- Hangs a staple gun of up to 450 g, nose down, from a belt 3 mm thick; allow 20 N for jolts.
- Datum: x from the nose front, y from the centre plane (far side positive), z above the sole.
- Anchorage: two blind sockets of 2.8 mm in the far housing half, at x 142, z 23 and 39. They run across the tool and end at y 9.2.
- From the sockets, slots 2.7 mm high lead out at the rear, centred on y 1.4. The near half closes over them.
- The tool's near flank is at y −11.5 (−13.5 below z 16.5), and the rear post ends at about x 153. Ahead of the post is the finger opening, which ends at x 135, z 19 to 42, and is about 5 mm wider all round at the flank, its rounded edge included. The belt goes between flank and clip, from the front.
- Keep within x 165 and y −24.
- It is rubbed by clothing and hands, and must not rust or snag.
- 100,000 a year.

The sockets and slots suit a round wire of 2.5 mm, and a single length can run from one socket to the other. Stainless steel 304, hard drawn, needs no coating that clothing could rub off. It is bent on a CNC wire bender and tumbled.

Each leg turns out of its socket, leaves at the rear, crosses to about y −20 and runs forward. Those bends have a 3.5 mm radius on the wire's middle line. The two legs join in a half circle, so no end is left to snag.

The forward run leans 12° toward the tool. The gap to the flank's plane is about 7.4 mm at the rear bend and 1.8 mm at the tip. The tip stands over the finger opening, which the belt bridges. So a 3 mm belt springs the wire out or bends into the opening as it enters, and the tip then holds it, a soft belt less firmly than a stiff one.

With 10 N on each leg, up to 20 mm to the side of where it leaves the housing, the wire sees 200/(π × 2.5³/32) = 130 MPa, low for hard-drawn wire.

The model, in CadQuery:

```python
"""Belt clip."""

from math import radians, sin, tan
import cadquery as cq

LENGTH = 160
CLIP_D, CLIP_Z, CLIP_SPAN, CLIP_R, CLIP_FRONT = 2.5, 31, 16, 3.5, 128.5
CLIP_Y, CLIP_LEAN, CLIP_SOCKET = (-21, 1.4, 9), 12, 142
CLIP_RADII = [CLIP_R] * 3 + [CLIP_SPAN / 2 - 0.01] * 2 + [CLIP_R] * 3


def clip_path():
    """The corners of the wire's middle line, from one socket to the other."""
    x, (near, leg, end) = LENGTH - CLIP_D / 2, CLIP_Y
    side = [(CLIP_SOCKET, end), (CLIP_SOCKET, leg), (x, leg), (x, near), (CLIP_FRONT, near + (x - CLIP_FRONT) * tan(radians(CLIP_LEAN)))]
    return [(*p, CLIP_Z + CLIP_SPAN / 2) for p in side] + [(*p, CLIP_Z - CLIP_SPAN / 2) for p in side[::-1]]


def rounded_wire(points, radii):
    """A wire through the points, each inner corner rounded to its radius."""
    points = [cq.Vector(*p) for p in points]
    edges, last = [], points[0]
    for before, corner, after, r in zip(points, points[1:], points[2:], radii):
        u, v = (before - corner).normalized(), (after - corner).normalized()
        half = u.getAngle(v) / 2
        start, end = corner + u * (r / tan(half)), corner + v * (r / tan(half))
        middle = corner + (u + v).normalized() * (r / sin(half) - r)
        edges += [cq.Edge.makeLine(last, start), cq.Edge.makeThreePointArc(start, middle, end)]
        last = end
    edges.append(cq.Edge.makeLine(last, points[-1]))
    return cq.Wire.assembleEdges(edges)


path = rounded_wire(clip_path(), CLIP_RADII)
clip = (
    cq.Workplane(cq.Plane(origin=clip_path()[0], xDir=(1, 0, 0), normal=(0, -1, 0)))
    .circle(CLIP_D / 2)
    .sweep(path)
)

result = clip
```
